Forty-one of these, hinged end to end on 1.2 mm steel pins at 7.5 mm pitch, form one track of a 750 g indoor robot; with two tracks that comes to 82,000 a year. Each pin has a head, and under it a knurl that bites into one outer lug. Taking the track's centre line at pin height as datum, each wheel enters from inside with two rows of teeth, 2 mm thick and centred 7.5 mm to either side, which reach 1.4 mm past the pins and push on round hinge barrels in seats of 2.3 mm radius that bottom 1.7 mm inside the pins. The joints bend from straight to 19° round a wheel, the pull reaches 13 N, the robot's wall stands 19.5 mm to one side, and the track must grip smooth floors and mats and stay on its wheels in turns.

At 82,000 a year a mould pays, and acetal slides well on steel pins. The mould parts through both pins, and side cores form their holes.

The 24.5 mm wide end has three lugs. The narrow end has two knuckles, each 7.6 mm long and 3.2 mm across, which lie between the next link's lugs with 0.15 mm at each side. The teeth push on these knuckles. The pin is tight in the lugs (1.188 mm) and free in the knuckles (1.35 mm). A moulded hole scatters by more than these 0.012 mm of squeeze, so it is the knurl that keeps the pin in. The free hole is set at 7.425 mm, so a taut track comes out at 7.5 mm pitch.

Two windows pass the teeth with 0.8 mm on the inside and about 0.6 mm on the outside, which guides the track. A central horn reaches 4.2 mm inward and stays between the rows of teeth if the link lifts off them.

A cross rib 2.8 mm above the pins bites into mats. On a smooth floor hard acetal has only its friction, about 0.2: of the robot's 7.4 N weight that leaves 1.5 N, enough to set off at 2 m/s² on the level, but the tracks slip on smooth slopes above about 11°. Pockets thin the centre panel to 0.9 mm. The weakest section, 11.5 mm², sees 1.1 MPa at 13 N.

The model, in build123d:

```python
"""Track link."""

from build123d import *

PITCH = 7.5
TRACK_W, KNUCKLE_R, LINK_PLAY = 24.5, 1.6, 0.15
LUG_Y, MID_LUG_Y = 10.2, 2.3
GROUSER_W, GROUSER_H, GROUSER_END_R, GROUSER_DIP, GROUSER_DIP_W = 2.2, 2.8, 2.2, 0.25, 8
RAIL_W, RAIL_TOP, RAIL_BOTTOM = 1, 1.15, -1
PANEL_Y, PANEL_TOP, PANEL_BOTTOM, RIB_W = 5.7, 0.3, -0.6, 0.8
RIB_Y = (2.2, 1.1)  # the two middle ribs close toward the narrow end
CROSS_RIB_X, CROSS_RIB_W = 4.5, 0.6  # across each side pocket
HORN_H, HORN_W, HORN_TAPER = 4.2, 2.2, 8
PIN_D = 1.2
PIN_TIGHT = 0.012
PIN_FREE = 0.15
EYE_X = PITCH - PIN_FREE / 2  # the free eye lies short by half its play, so that a taut track has the wheels' pitch


def pin_barrel(x, y0, y1, r):
    """A round of the link along its pin, from y0 to y1."""
    return Solid.make_cylinder(r, y1 - y0, Plane((x, y0, 0), z_dir=(0, 1, 0)))


def link_body():
    """The link without its pin holes."""
    half, clear = TRACK_W / 2, KNUCKLE_R + LINK_PLAY
    inner, outer = MID_LUG_Y + LINK_PLAY, LUG_Y - LINK_PLAY  # the narrow end's knuckles lie between the next link's lugs
    start, end = clear + 0.1, PITCH - clear - 0.1
    with BuildPart() as link:
        with BuildSketch(Plane.YZ) as bar:  # the grouser bridges the knuckles of the link before
            Rectangle(TRACK_W, GROUSER_H, align=(Align.CENTER, Align.MIN))
            fillet(bar.vertices().group_by(Axis.Y)[-1], GROUSER_END_R)
            with Locations((0, GROUSER_H)):
                Rectangle(GROUSER_DIP_W, 2 * GROUSER_DIP, mode=Mode.SUBTRACT)
        extrude(amount=GROUSER_W / 2, both=True)
        with BuildSketch(Plane.XY.offset(RAIL_BOTTOM)):  # side rails, round the tooth windows
            Polygon((0, half), (0, half - 1.3 * RAIL_W), (start, half - 1.3 * RAIL_W), (end - 0.4, outer - RAIL_W), (PITCH, outer - RAIL_W),
                    (PITCH, outer), (end, outer), (start, half), align=None)
            mirror(about=Plane.XZ)
        extrude(amount=RAIL_TOP - RAIL_BOTTOM)
        with BuildSketch(Plane.XY.offset(PANEL_BOTTOM)) as panel:
            Polygon((0, 0), (0, MID_LUG_Y), (start, MID_LUG_Y), (start, PANEL_Y), (PITCH, PANEL_Y), (PITCH, inner), (end, inner), (end, 0), align=None)
            mirror(about=Plane.XZ)
        extrude(amount=RAIL_TOP - PANEL_BOTTOM)
        with BuildSketch(Plane.XY.offset(PANEL_TOP)):  # five pockets between the ribs
            x0, x1, rib = start + CROSS_RIB_W, PITCH - KNUCKLE_R - 0.1, RIB_W / 2
            Polygon((x0, RIB_Y[0] + rib), (x1, RIB_Y[1] + rib), (x1, PANEL_Y - RIB_W), (x0, PANEL_Y - RIB_W), align=None)
            with Locations((CROSS_RIB_X, 0)):
                Rectangle(CROSS_RIB_W, TRACK_W, mode=Mode.SUBTRACT)
            mirror(about=Plane.XZ)
            Polygon((x0, rib - RIB_Y[0]), (x1, rib - RIB_Y[1]), (x1, RIB_Y[1] - rib), (x0, RIB_Y[0] - rib), align=None)
        extrude(amount=RAIL_TOP, mode=Mode.SUBTRACT)
        with BuildSketch(Plane.XY.offset(PANEL_BOTTOM)):  # the guide horn runs between a wheel's two plates
            with Locations((PITCH / 2, 0)):
                Rectangle(end - start - 0.2, HORN_W)
        extrude(amount=-HORN_H - PANEL_BOTTOM, taper=HORN_TAPER)
        fillet(link.faces().sort_by(Axis.Z)[0].edges().filter_by(Axis.Y), 1)
        for y0, y1 in ((-half, -LUG_Y), (-MID_LUG_Y, MID_LUG_Y), (LUG_Y, half)):
            add(pin_barrel(0, y0, y1, KNUCKLE_R))
        for y0, y1 in ((-LUG_Y, -MID_LUG_Y), (MID_LUG_Y, LUG_Y)):
            add(pin_barrel(0, y0, y1, clear), mode=Mode.SUBTRACT)
        for y0, y1 in ((-outer, -inner), (inner, outer)):
            add(pin_barrel(PITCH, y0, y1, KNUCKLE_R))
    return link.part


with BuildPart() as link:
    add(link_body())
    add(pin_barrel(0, -TRACK_W, TRACK_W, (PIN_D - PIN_TIGHT) / 2), mode=Mode.SUBTRACT)
    add(pin_barrel(EYE_X, -TRACK_W, TRACK_W, (PIN_D + PIN_FREE) / 2), mode=Mode.SUBTRACT)

result = link.part
```
